A surgical robot's column has a cabinet at its foot. One upright stands at each rear corner, ties the cabinet's frame to the base plate and holds the grip by which staff push the 250 kg machine.

Heights are from the base plate's top:
- The base plate has an 11 mm hole under the upright's centre, for one M10 screw from below.
- A side bar lies flat against the outer face, with M5 threads at 558 and 578 mm.
- The push grip's flange, outside the covers, has 5.5 mm holes at 701 and 743 mm, in the same upright line.
- A hand pushes or pulls the grip with 150 N, at 722 mm.
- Room: 40 mm square, 790 mm high, under a hood.
- Indoors, dry. Four a year.

Everything this post meets lies on one line up its middle, so a plain square bar does the job. I saw it from 25 x 25 mm 6061 and drill it in a jig; four a year justify nothing more.

If the foot alone took the push, the bending moment would be 150 x 722 = 108 N·m. On a 25 mm square that is about 42 MPa, far below the alloy's yield, and the side bar relieves it further.

The bar is 765 mm long, which leaves 22 mm above the upper grip screw. The foot has an M10 thread 24 mm deep, more than two diameters, because aluminium threads need the length. At 558 and 578 mm the holes are 5.5 mm clear, since the side bar has the threads. At 701 and 743 mm the post itself is tapped M5 right through, so the grip's screws go in from outside and need no nut under the hood.

CAD program (CadQuery, mm):

```python
"""Rear post."""

import cadquery as cq

PUSH_Z = 842
FLANGE_PITCH = 42
BASE_Z, BASE_T = 105, 15
FLOOR_Z = BASE_Z + BASE_T
POST_W = 25
POST_TOPS = (725, 885)
POST_BOLT_ZS = (678, 698)
PITCH = {1.6: 0.35, 2: 0.4, 3: 0.5, 4: 0.7, 5: 0.8, 6: 1, 8: 1.25, 10: 1.5, 12: 1.75, 16: 2}
CLEAR = {1.6: 1.8, 2: 2.4, 3: 3.4, 4: 4.5, 5: 5.5, 6: 6.6, 8: 9, 10: 11, 12: 13.5}

PUSH_BOLT_ZS = [PUSH_Z + s * FLANGE_PITCH / 2 for s in (-1, 1)]
top = POST_TOPS[1]

bar = cq.Workplane("XY").box(POST_W, POST_W, top - FLOOR_Z, centered=(True, True, False))

# Blind tapped hole; the tap drill goes two pitches deeper.
bar = (
    bar.faces("<Z")
    .workplane(origin=(0, 0, 0))
    .cboreHole(10 - PITCH[10], 10, 24, depth=24 + 2 * PITCH[10])
)

bar = (
    bar.faces(">X")
    .workplane(origin=(0, 0, 0))
    .pushPoints([(0, z - FLOOR_Z) for z in POST_BOLT_ZS])
    .hole(CLEAR[5])
)

bar = (
    bar.faces(">X")
    .workplane(origin=(0, 0, 0))
    .pushPoints([(0, z - FLOOR_Z) for z in PUSH_BOLT_ZS])
    .hole(5)
)

result = bar
```
